Two taper roller bearings in a robot's elbow need something between their inner rings to set the preload when the shaft nut is tightened. Datum: middle of the elbow's eye, z along the shaft, mm.

- Inner rings' facing ends: nominally z = ±58, varying with the bearings and seats.
- Bearings: 30210. Whatever bears on these ends may be at most 58 across there, to clear the turning cages.
- Shaft: 49.98, pushed through by hand after this piece is in place.
- Eye: bore 60.5 between z = −17 and 17, widening beyond that from 62 to 78 at z = ±34.
- Until the shaft arrives, the piece may hang no more than 0.3 off the axis.
- Nut force: about 15 kN, lasting.
- Greased, closed room. 300 a year.

A tube does this job, provided its length can be matched to each elbow and its ends clear the bearings' cages. It is turned from C45 hollow bar, nominally 116 mm long, in graded lengths; the fitter picks the one that gives the right preload.

Between its ends the outside is 59.94 mm, so in the 60.5 mm waist the ring drops only 0.28 mm. The 0.5 mm chamfer at its bore then leads the shaft in. The bore is 50.06 mm, 0.08 mm over the shaft, since the ring locates nothing once the shaft is through.

At that diameter the ends would be 1.94 mm over the 58 mm that the bearings allow, and the cages could rub on them. So the last 8 mm at each end is turned down to 57.5 mm.

The chamfered ends leave 460 mm² of face. The nut's 15 kN makes 33 MPa there, far below what C45 bears, so it needs no hardening.

The part in CadQuery (millimetres):

```python
"""Elbow ring. It stands on z = 0 here; that end lies at z = -58 in the elbow's eye."""

import cadquery as cq


class Taper:
    """A taper roller bearing to ISO 355, with the lip seal and the self-locking slotted nut that go with it."""

    def __init__(self, bore, cone, track):
        self.bore = bore
        self.cone = cone
        self.track = track  # the diameter that the seal runs on


SLIP = 0.06
ELBOW_TAPER = Taper(bore=50, cone=20, track=60)  # 30210
ELBOW_CONES = 78
ELBOW_RING_END = (57.5, 8)  # diameter and length of each end; a 30210 allows 58 there


def distance_ring(taper, cones, end, edge=0.5):
    """Takes the force of the nut or screw between two cones; its length is picked to set their preload. Its ends are turned down to clear the cages."""
    half, d = cones - taper.cone, taper.track - SLIP
    return (
        cq.Workplane("XY", origin=(0, 0, end[1]))
        .circle(d / 2)
        .extrude(2 * (half - end[1]))
        .faces("|Z")
        .edges()
        .chamfer(edge)
        .union(cq.Workplane("XY").circle(end[0] / 2).extrude(2 * half))
        .faces(">Z")
        .workplane()
        .hole(taper.bore + SLIP)
        .faces("<Z or >Z")
        .edges()
        .chamfer(edge)
    )


result = distance_ring(ELBOW_TAPER, ELBOW_CONES, ELBOW_RING_END)
```
